- Job: carry two swivel casters below and a 3.7 kg battery above, at the rear of a 45 kg indoor robot.
- Datum: x forward, y left, in mm; underside 107 above the floor.
- Supports: four 16 mm pillars, M6 screws from above, at (-48, ±128) and (-112, ±158).
- Casters: swivel axes at (-130, ±76); 60 mm square plates with four M5 x 8 screws from below on a 48 mm square. Plate thickness 2.5.
- Battery tray on top: M4 at x = -147 and -83, y = ±106.
- Two 16 mm deck posts pass through at (-83, ±150).
- Two deck standoffs with M6 studs stand on it at (-162, ±124).
- Worst load: 220 N up through each caster when the robot rocks back.
- Output: 50 a year, used indoors.

All the fixings lie in one plane, so this is a flat plate: laser cut, tapped and zinc plated.

The casters sit inboard of the pillars, so the plate bends across the robot. With 220 N acting 82 mm inside the outer pillars, that is 18 N m. The plate is 148 mm long fore and aft. Less two 5 mm screw holes, 6 mm of steel gives 828 mm³ and 22 MPa.

Thickness is really set by the threads. The caster screws come from below with 5.5 mm left to grip, which is just over one diameter of M5. That is sound in steel, and it saves nuts under the battery.

The pillar holes are 6.6 mm clearance. The deck posts get 19 mm holes, so they pass without touching and can be fitted afterwards. The rear corners are cut off at an angle, as nothing is fixed there, and every corner has a 10 mm radius.

The part in CadQuery (millimetres):

```python
"""Caster bridge."""

import cadquery as cq

CHASSIS_T = 6
CASTER_AT = (-130, 76)
CASTER_PITCH = 48
BRIDGE, PILLAR_AT = [(-34, 170), (-135, 170), (-182, 125)], [(-48, 128), (-112, 158)]
POST_AT, POST_D, REAR_STANDOFF = (-83, 150), 16, (-162, 124)
BATTERY_X = -115
STRAP_X = 32
STRAP_Y = 106


def both(points):
    """Points and their mirror images across the robot's middle."""
    return [(x, side * y) for x, y in points for side in (1, -1)]


def corners(width, height=None, centre=(0, 0)):
    return [(centre[0] + i * width / 2, centre[1] + j * (height or width) / 2) for i, j in ((1, 1), (-1, 1), (-1, -1), (1, -1))]


def outline(half, radius, thickness):
    """A rounded plate through half an outline and its mirror image."""
    points = list(half) + [(x, -y) for x, y in half[::-1]]
    return cq.Workplane("XY").polyline(points).close().extrude(thickness).edges("|Z").fillet(radius)


CASTERS = both([CASTER_AT])
CASTER_SCREWS = [point for centre in CASTERS for point in corners(CASTER_PITCH, centre=centre)]
PILLARS = both(PILLAR_AT)
DECK_POSTS = both([POST_AT])
REAR_STANDOFFS = both([REAR_STANDOFF])
STRAP_SCREWS = corners(2 * STRAP_X, 2 * STRAP_Y, (BATTERY_X, 0))


def make_caster_bridge():
    """Stands on four pillars, with the casters under it and the battery on top. z = 0 is its underside, 107 above the floor."""
    return (
        outline(BRIDGE, 10, CHASSIS_T)
        .faces(">Z").workplane(origin=(0, 0, 0))
        .pushPoints(DECK_POSTS).hole(POST_D + 3)
        .pushPoints(PILLARS).hole(6.6)
        .pushPoints(REAR_STANDOFFS).hole(6)
        .pushPoints(CASTER_SCREWS).hole(5)
        .pushPoints(STRAP_SCREWS).hole(4)
    )


result = make_caster_bridge()
```
